Background: a motor's encoder sits under a cast cover at the rear. The joint between cover and housing is flat and must keep out coolant spray (IP65) at up to 110 °C.

Datum: the shaft's axis, y up.
- The cover's rim is 78 wide and runs from y = -39 to 61, with corners of 8.5.
- The cover's hollow is a circle of 67.2 round the axis, with a neck 39.2 wide up to y = 54.
- Four M4 screws draw the cover down at (±31.5, 52.5) and (±29.5, -29.5). Round each stands a solid stop, 8 across, which holds rim and housing 1.15 apart.
- Two pegs of 3.1 cross the joint at (±31, 30).
- The cover comes off for service. 3,000 a year.

Coolant at 110 °C is too much for common nitrile over the years, so the sheet is FKM, cut on a steel-rule die in one stroke.

The stops fix the gap at 1.15. A sheet of 1.5 is then squeezed by 23 %, enough to seal on a cast rim, and no fitter can crush it by overtightening.

A sheet as broad as the rim would keep the screws from bringing the cover down on its stops. Its face would have 3,030 mm2, 2.8 times the area of its free edges, so at 70 Shore it would press back with about 16 MPa at 23 %. That is 48 kN, and four M4 screws give about 12. So the sheet is a band 3.5 wide round the hollow, with eyes 2 wide joined to it round the pegs and the lower stops. Its face has 1,170 mm2, 1.1 times the area of its free edges, and presses back with about 4 MPa. That takes about 5 kN. The pegs' eyes alone would stop 2.4 short of the band, so an arm 3.5 wide joins each to it.

The band also needs room to spread. Rubber keeps its volume, so at 23 % a strip that ran up to y = 60.5, 6.5 wide, would grow by 1 on each side and stand 0.5 out under the top face. The band of 3.5 ends at y = 57.5, grows by 0.5 and stays inside. The opening follows the cover's hollow. The band ends 37.1 from the axis and the lower holes begin at 37.5, so the sealing line runs unbroken inside all four screws.

Holes of 8.4 clear the lower stops, and the upper two stand 4.4 outside the band. Holes of 3.3 fit over the pegs, which hold the soft sheet in place while the cover is offered up.

CAD program (CadQuery, mm):

```python
"""Cover gasket."""

import cadquery as cq

COVER_R, NECK, COVER_TOP, COVER_WALL = 36.6, 22.6, 61, 3
GASKET_T = 1.5
GASKET_BAND, GASKET_EYE = 3.5, 2  # widths; four M4 screws can't squeeze a sheet as broad as the rim down to the stops
GASKET_HOLE = 8.4
COVER_SCREWS = [(s * x, y) for s in (1, -1) for x, y in ((31.5, 52.5), (29.5, -29.5))]
LOWER_STOPS = [(x, y) for x, y in COVER_SCREWS if y < 0]
COVER_PEGS = [(s * 31, 30) for s in (1, -1)]
PEG_HOLE = 3.3


def keyhole(inset, top):
    """The cover's outline, as thick as the gasket: round about the encoder, with a neck up to the signal connector."""
    neck = cq.Workplane("XY").center(0, top / 2).rect(2 * (NECK - inset), top).extrude(GASKET_T)
    return (
        cq.Workplane("XY")
        .circle(COVER_R - inset)
        .extrude(GASKET_T)
        .union(neck)
        .edges("|Z")
        .filter(lambda e: 5 < e.Center().y < top - 1)
        .fillet(4)
        .edges("|Z and >Y")
        .fillet(3)
    )


# eyes round the lower stops and the pegs
stop_eyes = cq.Workplane("XY").pushPoints(LOWER_STOPS).circle(GASKET_HOLE / 2 + GASKET_EYE).extrude(GASKET_T)
peg_eyes = cq.Workplane("XY").pushPoints(COVER_PEGS).circle(PEG_HOLE / 2 + GASKET_EYE).extrude(GASKET_T)
# one strip from peg to peg, which the hollow parts into two arms
strip = (
    cq.Workplane("XY")
    .center(0, COVER_PEGS[0][1])
    .rect(2 * COVER_PEGS[0][0], GASKET_BAND)
    .extrude(GASKET_T)
)

result = (
    keyhole(COVER_WALL - GASKET_BAND, COVER_TOP - 7 + GASKET_BAND)
    .union(stop_eyes)
    .union(peg_eyes)
    .union(strip)
    .cut(keyhole(COVER_WALL, COVER_TOP - 7))
    .faces(">Z")
    .workplane(origin=(0, 0, 0))
    .pushPoints(LOWER_STOPS)
    .hole(GASKET_HOLE)
    .faces(">Z")
    .workplane(origin=(0, 0, 0))
    .pushPoints(COVER_PEGS)
    .hole(PEG_HOLE)
)
```
